The toy's head is also its push button, and this piece is the rear of head and neck. Three front pieces (face, helmet, neck) meet it on the plane y 6. Use x from the centre line, y backward and z up from the floor.

Five 2.6 mm screws, driven from behind, hold the front pieces. Their bosses end at:

- neck: (x ±11, z 255), y −15
- face: (±14, 282), y −14
- helmet: (0, 312), y −12

A 3.6 mm plunger plate lies at y ±1.8 and has two 9.1 mm holes on the neck's screw lines. It must be clamped and driven by the head. The neck slides 10 mm in a torso opening that reaches x ±31.1 and y 21.8. Keep its underside open for the plunger and two wires.

The helmet's top may be pressed with 110 N, and children slap it. Plan for 60,000 a year.

The 110 N has to get from the helmet into a plate that touches only the neck. I mould head and neck as one ABS shell, so no joint lies between them, and let the screw tubes do the work.

The two neck tubes pass through the plate's holes at about 9 mm across. Each takes 55 N some 19 mm from the back wall, which gives 55 × 19 / 66 = 16 MPa at its root. A rib between them bears on the back of the plate and clamps it.

Thin webs tie the neck tubes to the face tubes above, and a middle web runs up to the helmet's tube. The face tubes are thickened from y −6 backward.

The neck's rear stands at about y 20.5, over 1 mm clear of the opening. All tubes are parallel to y, so the mould needs no side cores, and all screws go in from one side.

The part in build123d (millimetres):

```python
"""Head back. The back of head and neck in one; face, helmet and neck front are screwed to it."""

import math
from build123d import *

def flipped(corners):
    return [(-u, *rest) for u, *rest in reversed(corners)]


def pair(corners):
    return [corners, flipped(corners)]


def rectangle(u0, u1, v0, v1, radius=0):
    return [(u0, v0, radius), (u1, v0, radius), (u1, v1, radius), (u0, v1, radius)]


WALL = 1.8
DRAFT = 1.2
PIN_DRAFT = 0.8
CLEAR_D = 2.9
BOSS_D = 5.6
WELL_D, WELL_BORE, WELL_FLOOR, WELL_SOCKET = 8.2, 5.5, 1.6, 1.2
HEAD_PARTING = 6
NECK_BACK = 14.5
YOKE_T = 3.6
NECK_ROWS = [(245, 30.1, 40.3, 0.92), (253, 30, 38.7, 0.9), (261, 29.5, 33.7, 0.84), (269, 27.5, 28, 0.78)]
NECK_SCREWS, NECK_SEAT, NECK_RIB = [(11, 255), (-11, 255)], -15, rectangle(-0.6, 0.6, 246.4, 261)
NAPE_ROWS = [(266.2, 28.9, 14.8, 0.7), (278, 27.3, 17.4, 0.7), (289.5, 26.4, 19.2, 0.7), (300, 25.4, 20, 0.7), (308, 23, 19.7, 0.7), (314, 20.6, 18.1, 0.7), (317.6, 18.6, 15.1, 0.7)]
EAR_Z, EAR = 292.4, [(8.6, 18), (7.2, 27), (5.4, 30.4)]
CREST_ROWS = [(314, 17.5, 31, 0.7), (318, 14.2, 27.5, 0.7), (321, 10.3, 21, 0.7)]
HELMET_FIN = [(15, 318.6), (19.7, 318.8), (24, 309), (19, 309)]
FACE_SCREWS, FACE_SEAT = [(14, 282), (-14, 282)], -14
HELMET_SCREW, HELMET_SEAT = (0, 312), -12
HEAD_WEBS = [rectangle(-0.5, 0.5, 260, 308.6), rectangle(-7.8, 7.8, 254.5, 255.5), *pair(rectangle(12, 13, 258.1, 278.9))]  # lead a slap on the head into the yoke


def point(axis, u, v, at):
    return Vector(*{"X": (at, u, v), "Y": (u, at, v), "Z": (u, v, at)}[axis])


def swung(corner, angle, about=(0, 0)):
    u, v, *rest = corner
    c, s = math.cos(math.radians(angle)), math.sin(math.radians(angle))
    return (about[0] + u * c - v * s, about[1] + u * s + v * c, *rest)


def neighbours(corners):
    """Each corner with its radius and the directions of the edges that come and go."""
    spots = [Vector(c[0], c[1]) for c in corners]
    for i, corner in enumerate(corners):
        come, go = spots[i] - spots[i - 1], spots[(i + 1) % len(spots)] - spots[i]
        yield spots[i], corner[2] if len(corner) > 2 else 0, come.normalized(), go.normalized()


def inset(corners, by):
    """The outline moved inward."""
    hand = math.copysign(1, sum(a[0] * b[1] - a[1] * b[0] for a, b in zip(corners, [*corners[1:], corners[0]])))
    moved = []
    for spot, radius, come, go in neighbours(corners):
        spot += Vector(-come.Y - go.Y, come.X + go.X) * (hand * by / (1 + come.dot(go)))
        convex = math.copysign(1, come.cross(go).Z * hand)
        moved.append((spot.X, spot.Y, radius and max(radius - convex * by, 0.3)))
    return moved


def edges_of(axis, corners, at):
    runs = []
    for spot, radius, come, go in neighbours(corners):
        half = math.acos(max(-1, min(1, come.dot(go)))) / 2
        reach = radius * math.tan(half)
        run = [spot - come * reach, spot + (go - come).normalized() * (radius / math.cos(half) - radius), spot + go * reach] if radius else [spot]
        runs.append([point(axis, p.X, p.Y, at) for p in run])
    edges = []
    for run, following in zip(runs, [*runs[1:], runs[0]]):
        if len(run) == 3:
            edges.append(Edge.make_three_point_arc(*run))
        edges.append(Edge.make_line(run[-1], following[0]))
    return edges


def sketch(axis, corners, at):
    """An outline as a face across an axis."""
    return Face(Wire(edges_of(axis, corners, at)))


def faceted(axis, rows):
    """A ruled loft through outlines: rows of (place along the axis, outline)."""
    return Solid.make_loft([sketch(axis, corners, at).outer_wire() for at, corners in rows], ruled=True)


def prism(axis, corners, start, end, draft=DRAFT):
    """An outline extruded from start to end, narrowing by the draft."""
    if not draft:
        return Solid.extrude(sketch(axis, corners, start), point(axis, 0, 0, end - start))
    return faceted(axis, [(start, corners), (end, inset(corners, abs(end - start) * math.tan(math.radians(draft))))])


def turned(axis, centre, profile):
    """A revolve about a line along the axis: corners of (radius, place along the axis). The seam lies aslant, off every parting."""
    spots = [point(axis, *swung((r, 0), 37, centre), at) for r, at in profile]
    return Solid.revolve(Face(Wire.make_polygon(spots)), 360, Axis(point(axis, *centre, 0), point(axis, 0, 0, 1)))


def taper(length, draft=PIN_DRAFT):
    return abs(length) * math.tan(math.radians(draft))


def post(axis, centre, d, start, end, draft=PIN_DRAFT):
    """A round post or core pin, d across at its start."""
    return turned(axis, centre, [(0, start), (d / 2, start), (d / 2 - taper(end - start, draft), end), (0, end)])


def well(axis, centre, seat, root):
    """The tube of a screw well, whose socket takes the boss at seat."""
    return post(axis, centre, WELL_D, seat - math.copysign(WELL_SOCKET, root - seat), root, -DRAFT)


def well_hole(axis, centre, seat, mouth, socket=True):
    way = math.copysign(1, mouth - seat)
    floor, bore = seat + way * WELL_FLOOR, WELL_BORE / 2
    mouth_of_socket = [(0, seat - way * (WELL_SOCKET + 0.1)), (BOSS_D / 2 + 0.3, seat - way * (WELL_SOCKET + 0.1)), (BOSS_D / 2 + 0.1, seat)]
    start = [*mouth_of_socket, (CLEAR_D / 2, seat)] if socket else [(0, seat - way), (CLEAR_D / 2, seat - way)]
    return turned(axis, centre, [*start, (CLEAR_D / 2, floor), (bore, floor), (bore + taper(mouth - floor, DRAFT), mouth), (0, mouth)])


def rib(axis, corners, tip, root):
    """A rib with that outline at its tip, growing toward its root."""
    return prism(axis, corners, tip, root, -PIN_DRAFT)


def hull(pull, rows, wall=0.0, side=1, parting=0.0, ruled=False):
    """A smooth half body on one side of its parting. With wall: the room inside it (or, negative, a skin over it), which runs 1 past the parting."""
    rows = [r if len(r) == 5 else (r[0], -r[1], *r[1:]) for r in rows]
    last, sections = len(rows) - 1, []
    for i, (z, u0, u1, high, full) in enumerate(rows):
        before, after = rows[max(i - 1, 0)], rows[min(i + 1, last)]
        inward = [wall * min(math.hypot(1, (after[k] - before[k]) / (after[0] - before[0])), 2) for k in (1, 2, 3)]
        u0, u1, high, low = u0 + inward[0], u1 - inward[1], high - inward[2], -1.0 * (wall > 0)
        end, middle, tilt = (i == 0) - (i == last), (u0 + u1) / 2, (rows[0][0] + rows[last][0] - 2 * z) / (rows[last][0] - rows[0][0])
        knee = low + full * (high - low)
        lean = taper(knee - low, 1.7)
        flanks = [[(u, low), (u + s * lean, knee), (middle + (u - middle) * full, high), (middle, high)] for u, s in ((u0, 1), (u1, -1))]
        curves = [[point(pull, u, z + end * wall + tilt * h * taper(1, DRAFT), parting + side * h) for u, h in flank] for flank in flanks]
        sections.append(Wire([Edge.make_bezier(*curves[0]), Edge.make_bezier(*curves[1][::-1]), Edge.make_line(curves[1][0], curves[0][0])]))
    return Solid.make_loft(sections, ruled=ruled)


def one(shape):
    return Compound(shape) if isinstance(shape, list) else shape


def union(shapes):
    return one(shapes[0].fuse(*shapes[1:])) if shapes[1:] else shapes[0]


def less(shape, tools):
    return one(shape.cut(*tools))


def common(shape, other):
    return Compound(one(shape.intersect(other)).solids())


def beyond(shapes, axis, parting, side):
    """What stands out over the parting of a half shell that lies on that side."""
    air = prism(axis, rectangle(-400, 400, -400, 400), parting, parting - side * 100, 0)
    return [s for shape in shapes if (part := shape.intersect(air)) for s in one(part).solids()]


def with_mirror(shapes):
    return [*shapes, *(s.mirror(Plane.YZ) for s in shapes)]


def barrel(centre, profile, wall=0.0, crown=0.0):
    """A boss along X with a coned end; with wall, its room."""
    (r0, x0), (r1, x1), (r2, x2) = profile
    start = x0 - (wall > 0)
    return turned("X", centre, [(0, start), (r0 - wall, start), (r1 - wall, x1 - wall / 4), (r2 - wall * 0.7, x2 - wall), *((r, x2 - wall + crown) for r in (1, 0))])


def head_hull(rows, wall=0.0, side=-1):
    return hull("Y", rows, wall, side, HEAD_PARTING)


def open_foot(rows, side):
    """The neck is open below, for the yoke and the wires."""
    return common(head_hull([(240, *rows[0][1:]), (252, *rows[0][1:])], WALL + 0.6, side), prism("Z", rectangle(-40, 40, -50, 40), 240, 248.6, 0))


def ears(wall, side):
    return with_mirror([common(barrel((HEAD_PARTING, EAR_Z), EAR, wall, 0.3), prism("Y", rectangle(0, 40, 280, 310), HEAD_PARTING - side * (wall > 0), side * 30, 0))])


def head_screws():
    return [*((at, NECK_SEAT) for at in NECK_SCREWS), *((at, FACE_SEAT) for at in FACE_SCREWS), (HELMET_SCREW, HELMET_SEAT)]


neck = [(z, half, NECK_BACK, 0.9) for z, half, _, _ in NECK_ROWS]
crest = [(z, half, deep / 2.2, full) for z, half, deep, full in CREST_ROWS]
throat = head_hull([(262, 28, 14.3, 0.74), (277, 27.3, 14.3, 0.7)], WALL, 1)
fittings = [*(well("Y", at, seat, 30) for at, seat in head_screws()), rib("Y", NECK_RIB, YOKE_T / 2, 30), *(rib("Y", web, HEAD_PARTING + 0.5, 30) for web in HEAD_WEBS)]
fittings += [post("Y", at, WELL_D + 1.6, FACE_SEAT + 8, 30, -PIN_DRAFT) for at in FACE_SCREWS]  # thicker, against a slap on the head
with BuildPart() as back:
    add([*(head_hull(rows, 0, 1) for rows in (NAPE_ROWS, neck, crest)), *ears(0, 1)])
    add([prism("Y", corners, HEAD_PARTING, 13) for corners in pair(HELMET_FIN)])
    add(less(union([hull("Y", NAPE_ROWS, WALL, 1, HEAD_PARTING, ruled=True), head_hull(neck, WALL, 1), head_hull([(311, *crest[0][1:]), *crest[1:]], WALL, 1), throat, open_foot(neck, 1), *ears(WALL, 1)]), fittings), mode=Mode.SUBTRACT)
    add(beyond(fittings, "Y", HEAD_PARTING, 1))
    add([well_hole("Y", at, seat, 30) for at, seat in head_screws()], mode=Mode.SUBTRACT)

result = back.part
```
